Keep cement dust and rinse water out of a robot wrist's cable room. A cast cover closes it, metal to metal, on a flat machined face. The cover has a groove 6 mm wide and 3.2 deep for your seal.

The groove's middle line runs 6 mm inside an outline symmetrical about x, with corners (x, ±z, radius): (158, 58, 55), (50, 106, 160), (−220, 120, sharp), (−358, 110, 90), (−425, 62, 90), (−478, 32, 12). At the screws, centred at (100, ±72), (−85, ±106), (−275, ±109) and (−446, ±42), it swings inward on an 8 mm radius, blended by 10 mm.

The cover is drawn down by eight M5 screws and opened now and then for service. Some grease may reach the seal. There is no pressure. 300 a year.

The line bends both ways round eight screws, so a cord would have to be coaxed into every curve. A ring cut to shape drops straight in and has no joint to leak. It is cut from 4 mm NBR sheet, which stands grease.

The section is 4 × 4 mm. In a groove 3.2 mm deep it is squeezed by 0.8 / 4 = 20%, enough to seal without pressure. The cover still closes metal to metal, so the screws can't crush it further.

Rubber keeps its volume: pressed to 3.2 mm high, it spreads to about 16 / 3.2 = 5 mm wide. The 6 mm groove leaves 0.5 mm on each side. Because the ring passes inside the screws, water that creeps down a screw hole stays outside.

CAD program (CadQuery, mm):

```python
"""Wrist gasket, drawn lying flat: the brief's z is y here, and the thickness runs along z, from 0 to 4."""

import cadquery as cq


def mirrored(half):
    """The corners of one side, and those of the other side in return."""
    return [*half, *[(u, -v, *r) for u, v, *r in reversed(half) if v]]


LEFT_CHEEK = mirrored([(158, 58, 55), (50, 106, 160), (-220, 120), (-358, 110, 90), (-425, 62, 90), (-478, 32, 12)])
LEFT_COVER_SCREWS = mirrored([(100, 72), (-85, 106), (-275, 109), (-446, 42)])
LEFT_RIM_W = 12
LEFT_BOSS_D = 28
WRIST_GASKET = 4


def outline(corners):
    """A polygon; a corner's third number rounds it."""
    face = cq.Face.makeFromWires(cq.Wire.makePolygon([cq.Vector(*c[:2]) for c in corners], close=True))
    for u, v, *radius in corners:
        if radius:
            corner = min(face.Vertices(), key=lambda p: (p.Center() - cq.Vector(u, v)).Length)
            face = face.fillet2D(radius[0], [corner])
    return face


def inset(corners, by):
    """The corners of the same outline drawn that much further in; they run counterclockwise."""
    moved = []
    for before, (u, v, *radius), after in zip([corners[-1], *corners], corners, [*corners[1:], corners[0]]):
        a = (cq.Vector(u, v) - cq.Vector(*before[:2])).normalized()
        b = (cq.Vector(*after[:2]) - cq.Vector(u, v)).normalized()
        shift = cq.Vector(-a.y - b.y, a.x + b.x) * (by / (1 + a.dot(b)))
        moved.append((u + shift.x, v + shift.y, *[max(r - by if a.cross(b).z > 0 else r + by, 3) for r in radius]))
    return moved


def discs(d, points):
    return [
        cq.Face.makeFromWires(cq.Wire.makeCircle(d / 2, cq.Vector(u, v), cq.Vector(0, 0, 1)))
        for u, v in points
    ]


def gasket_line():
    """The gasket's middle line, which follows the rim and swings in round each screw."""
    plain = outline(inset(LEFT_CHEEK, LEFT_RIM_W / 2))
    bosses = discs(LEFT_BOSS_D - LEFT_RIM_W, LEFT_COVER_SCREWS)
    face = plain.cut(*bosses).clean().Faces()[0]
    rim = plain.outerWire()
    corners = [
        v for v in face.Vertices()
        if v.distance(rim) < 0.01 and any(v.distance(boss) < 0.01 for boss in bosses)
    ]
    return face.fillet2D(10, corners).outerWire()


def gasket_track(width):
    """The two edges of a track of that width along the middle line."""
    line = gasket_line()
    return [*line.offset2D(width / 2), *line.offset2D(-width / 2)]


result = cq.Workplane("XY").newObject(gasket_track(WRIST_GASKET)).toPending().extrude(WRIST_GASKET)
```
